A robot's brush roller works in a hood that floats on the floor and feeds a suction duct. Datum: middle of the roller axis, 20 mm above the floor; x right, y forward, z up.

- Roller: radius 20, 164 long, 1,355 rpm.
- Chassis walls at x ±68.5 to 71 have 5.2 mm slots, open below, ending at y 44, z 0. The hood swings there, 7.8° up and 2° down. The bottom cover closes the slots at z −2.6 and carries the pins.
- An eccentric lifts it by pushing forward at x 73 to 84, y 37, z 36 to 39. The module weighs 0.28 kg.
- A bellows grips a 64 × 16 mouth at y −15, z 24.3, over 2.4 mm; the rim is level when lifted.
- Left: gearbox at x −85, screws at y ±26.6. Its bearing boss, 14 across, reaches 1.9 into the end wall on the roller axis.
- Right: bearing block, 11.6 wide, x 82.6 to 90.2, z −15 to 5.9, inserted from below.
- A guard closes it at z −15. Its hooks (x ±38, y 25) and latches (x ±62, y −25) catch at z 1. Its two latch boxes, x ±28.5 to 65.9, reach forward to y −18.3 and up to z −9.3.
- 300,000 a year.

One ABS moulding can hold the roller's bearings, the swing pins and the duct in line, and the volume pays for its slides. The mould parts at the height of the roller axis, so the walls taper upward and downward from there.

The hood has an inside radius of 22, 2 mm clear of the bristles, and 2 mm walls, which thin to 1.7 at the guard. Two arms, 3.4 thick, reach forward with 5 mm pins that point inward into the chassis slots. The slots are open below, so the module goes in from underneath.

A lever rises from the right arm to a paddle in front of the eccentric. The module's weight needs about 2.7 N × 44 / 37 = 3.2 N there.

The throat's rim slopes by 7.8°, so it is level when lifted, when the bellows is shortest. A shoulder about 2.5 mm below the rim's lowest edge locates the cuff.

The right end has an open-bottomed cell, 12.2 wide, for the bearing block. Small ledges in front and behind carry the guard's hooks and latches.

The part in build123d (millimetres):

```python
"""Roller housing. The origin lies on the floor: the brief's datum is at y 32, z 20."""

import math
from functools import cache
from build123d import *

DRAFT = 0.6
LEAN = math.tan(math.radians(DRAFT))
BELLY = 10.2
ROLLER_Y = 32
ROLLER_R = 20
HOUSING_X = 85
HOUSING_R = 24
GUARD_Z = 3
ROLLER_PIVOT = 76
ROLLER_LIFT = 7.8
HOOK_X = 38
LATCH = (33.2, 64.2, 0, 12)
LATCH_TRAVEL = 3
LATCH_POST = (56.5, 60.5, 5.2, 7.6)
ROLLER_EAR = 26.6
LEVER_X = (71.5, 76)
LEVER_Y = 68.5
PADDLE = (73, 84, 68.8, 71.6)
PADDLE_Z = (54.6, 59.7)
ROLLER_BEARING = (7, 11, 3)  # ball bearing MR117
THROAT, THROAT_TOP = (-32, 32, 9, 25), 44.3  # the rim slopes, and is level when the roller is lifted
THROAT_Y = (THROAT[2] + THROAT[3]) / 2
CUFF = 2.4
SMALL_PILOT = 1.75


def polar(r, a, about=(0, 0)):
    return about[0] + r * math.cos(math.radians(a)), about[1] + r * math.sin(math.radians(a))


def heading(a, b):
    return math.degrees(math.atan2(b[1] - a[1], b[0] - a[0]))


def disc(d, at=(0, 0)):
    return Face(Wire.make_circle(d / 2, Plane((*at[:2], 0))))


def discs(d, places):
    return [disc(d, at) for at in places]


def poly(points, r=0):
    points = list(points)
    if sum(a[0] * b[1] - a[1] * b[0] for a, b in zip(points, points[1:] + points[:1])) < 0:
        points.reverse()
    face = Face(Wire.make_polygon(points))
    return face.fillet_2d(r, face.vertices()) if r else face


def rect(x0, x1, y0, y1, r=0, grow=0):
    (x0, x1), (y0, y1) = sorted((x0, x1)), sorted((y0, y1))
    return poly([(x0 - grow, y0 - grow), (x1 + grow, y0 - grow), (x1 + grow, y1 + grow), (x0 - grow, y1 + grow)], r)


def oblong(w, h, at=(0, 0), r=0):
    return rect(at[0] - w / 2, at[0] + w / 2, at[1] - h / 2, at[1] + h / 2, r)


def belt(*circles):
    """The outline of a belt round circles (x, y, r), listed anticlockwise."""
    pairs = list(zip(circles, circles[1:] + circles[:1]))
    ways = [heading(a, b) - math.degrees(math.acos((a[2] - b[2]) / math.dist(a[:2], b[:2]))) for a, b in pairs]
    edges = []
    for (a, b), before, way in zip(pairs, ways[-1:] + ways[:-1], ways):
        edges.append(Edge.make_three_point_arc(*(polar(a[2], before + (way - before) % 360 * k / 2, a) for k in range(3))))
        edges.append(Edge.make_line(polar(a[2], way, a), polar(b[2], way, b)))
    return Face(Wire(edges))


def slot(a, b, d):
    return belt((*a, d / 2), (*b, d / 2))


def prism(outlines, z0, z1, draft=DRAFT, on=Plane.XY):
    """Solids that have the outlines at z0 and narrow by the draft toward z1; walls up to 3 deep stay straight."""
    solids = []
    for face in outlines if isinstance(outlines, list) else outlines.faces():
        solid = Solid.extrude(face.moved(Pos(0, 0, z0)), (0, 0, z1 - z0))
        if draft and (abs(z1 - z0) > 3 or draft != DRAFT):
            solid = solid.draft([f for f in solid.faces() if abs(f.normal_at().Z) < 0.5], Plane((0, 0, z0), z_dir=(0, 0, z1 - z0)), draft)
        solids.append(solid.moved(on.location))
    return solids[0] if len(solids) == 1 else Compound(solids)


def boss(outlines, z0, z1, draft=DRAFT, on=Plane.XY):
    add(prism(outlines, z0, z1, draft, on))


def pocket(outlines, z0, z1, draft=DRAFT, on=Plane.XY):
    add(prism(outlines, z0, z1, draft, on), mode=Mode.SUBTRACT)


def bore(d, places, z0, z1, on=Plane.XY):
    """Pin holes and small seats, without draft."""
    pocket(discs(d, places), z0, z1, 0, on)


def housing_dome(inset):
    x, r = HOUSING_X - inset, HOUSING_R - inset
    dome = prism(disc(2 * r, (ROLLER_Y, ROLLER_R)), -90, 90, 0, Plane.YZ) & prism(rect(-x, x, 0, 64), ROLLER_R, 50)
    return dome + prism(rect(-x, x, ROLLER_Y - r, ROLLER_Y + r), ROLLER_R, GUARD_Z + 2, -DRAFT if inset else DRAFT)


def paddle_foot():
    return rect(*PADDLE, 0, (PADDLE_Z[0] - ROLLER_R) * LEAN)


@cache
def make_roller_housing():
    rim, front = GUARD_Z + 2, ROLLER_Y + HOUSING_R
    rim_at = lambda y: THROAT_TOP + (y - THROAT_Y) * math.tan(math.radians(ROLLER_LIFT))
    cell = rect(HOUSING_X - 2, HOUSING_X + 7.4, ROLLER_Y - 8, ROLLER_Y + 8)
    arms = [rect(s * LEVER_X[0], s * (LEVER_X[0] + 3.4), front - 3, ROLLER_PIVOT + 3.5) for s in (1, -1)]
    ears = [(ROLLER_Y + s * ROLLER_EAR, ROLLER_R) for s in (1, -1)]
    with BuildPart() as p:
        add(housing_dome(0))
        boss(rect(*THROAT, 2), ROLLER_R + 1.5, THROAT_TOP + 2)
        boss(rect(*THROAT, 2.8, 0.8), ROLLER_R + 1.5, rim_at(THROAT[2] - 1) - CUFF)  # shoulder under the bellows
        pocket(poly([(y, z) for y in (THROAT[2] - 1, THROAT[3] + 1) for z in (rim_at(y), THROAT_TOP + 3)[::1 if y > THROAT_Y else -1]]), -HOUSING_X, HOUSING_X, 0, Plane.YZ)
        for top, under, outlines in ((ROLLER_R + 8, rim, cell), (ROLLER_R + 5, ROLLER_R - 5, arms)):
            boss(outlines, ROLLER_R, top)
            boss(outlines, ROLLER_R, under)
        # ledges for the guard's hooks in front, and for its latches behind
        boss([oblong(16, 4, (s * HOOK_X, front)) for s in (1, -1)], ROLLER_R - 1, ROLLER_R + 1)
        boss([rect(s * (LATCH_POST[1] + 0.3), s * (LATCH_POST[1] + 9), LATCH_POST[2] - 0.4, ROLLER_Y - HOUSING_R + 1) for s in (1, -1)], ROLLER_R - 1, ROLLER_R + 1)
        boss(slot(*ears, 5.6), -HOUSING_X, 9 - HOUSING_X, 0, Plane.YZ)
        add(housing_dome(2), mode=Mode.SUBTRACT)
        pocket([latch_box(s, 1.9) for s in (1, -1)], rim, BELLY + 0.6)
        pocket(rect(*THROAT, 1, -1.8), ROLLER_R + 4, THROAT_TOP + 2)
        pocket(rect(HOUSING_X - 3, HOUSING_X + 5.4, ROLLER_Y - 6.1, ROLLER_Y + 6.1), rim, ROLLER_R + 6)  # cell of the bearing block
        pocket(slot((ROLLER_Y, 0), (ROLLER_Y, ROLLER_R), ROLLER_BEARING[1] + 3.5), -HOUSING_X - 1, 3 - HOUSING_X, 0, Plane.YZ)
        bore(SMALL_PILOT, ears, -HOUSING_X, 7.5 - HOUSING_X, Plane.YZ)
        for s in (1, -1):
            boss(disc(5, (ROLLER_PIVOT, ROLLER_R)), s * (LEVER_X[0] + 1), s * 68.3, 0, Plane.YZ)
        # lever, with the paddle that the cam pushes
        boss(rect(*LEVER_X, LEVER_Y, LEVER_Y + 7), ROLLER_R, PADDLE_Z[1])
        boss(paddle_foot(), ROLLER_R, PADDLE_Z[1])
        pocket(rect(LEVER_X[1] + 0.05, HOUSING_X + 2, LEVER_Y - 2, LEVER_Y + 7), ROLLER_R, PADDLE_Z[0])
    return p.part


def latch_box(side, grow):
    """The room in which a latch slides."""
    return rect(side * (LATCH[0] - LATCH_TRAVEL), side * LATCH[1], -5, LATCH[3], 0, grow)


result = make_roller_housing()
```
